The hand lever of an air valve needs an arm between its clamp and its knob. Measured from the shaft's axis along the arm, the clamp's 8.05 mm socket runs from a floor at 5.6 mm to its mouth at 16 mm, and a No. 10-32 pinch screw crosses it at 10 mm and needs a thread to pull on. The bought ball knob has an M6 insert 12 mm deep, and its centre, 12.4 mm beyond its flat face, must stand 78.9 mm out. Operators may lean on the knob with 150 N in either direction. The arm lives in dust and splashes; 5,000 a year.

Bending is greatest at the socket's mouth: 150 × (78.9 − 16) = 9,400 N mm, which gives 188 MPa in an 8 mm rod. Mild steel could stand that. The pinch screw's hole is the harder place, because it takes 4.83 mm out of the 8 mm, only 4.4 mm from the rod's end. I estimate up to 0.88 of yield there, still to be tested, even in 42CrMo4 tempered to 33 HRC. That is why the rod is alloy steel.

Tapping the rod itself makes it the screw's nut, so it is locked in the socket without a separate part.

It is turned from bright bar, 70.9 mm long overall. The shoulder at 66.5 mm carries the knob's face, and the M6 stud is 10 mm long, so it doesn't bottom in the 12 mm insert. A relief 4.6 mm in diameter and 2 mm long lets the thread run out and the knob seat flat; it sees about 195 MPa. Zinc plating keeps off rust.

The part in build123d (millimetres):

```python
"""Lever rod."""

from build123d import *

SCREW_D = 4.83
PINCH_X = 10
PINCH_SEAT = -7.5
PINCH = Plane((PINCH_X, PINCH_SEAT, 0), z_dir=(0, -1, 0))
ROD_D = 8
ROD_END = 66.5
ROD_START = 5.6
STUD_D = 6
STUD_L = 10
RELIEF_D = 4.6
RELIEF_W = 2
BREAK = 0.4


def turned(profile):
    """A solid of revolution about z from (radius, z) points."""
    with BuildPart() as part:
        with BuildSketch(Plane.XZ):
            Polygon(*profile, align=None)
        revolve(axis=Axis.Z)
    return part.part


stud, tip = STUD_D / 2, ROD_END + STUD_L
with BuildPart() as rod:
    add(Plane.YZ * turned([(0, ROD_START), (ROD_D / 2 - BREAK, ROD_START), (ROD_D / 2, ROD_START + BREAK), (ROD_D / 2, ROD_END),
                           (RELIEF_D / 2, ROD_END), (RELIEF_D / 2, ROD_END + RELIEF_W), (stud, ROD_END + RELIEF_W),
                           (stud, tip - stud + RELIEF_D / 2), (RELIEF_D / 2, tip), (0, tip)]))
    with Locations(PINCH):
        Hole(SCREW_D / 2)  # tapped: the rod is the pinch screw's nut

result = rod.part
```
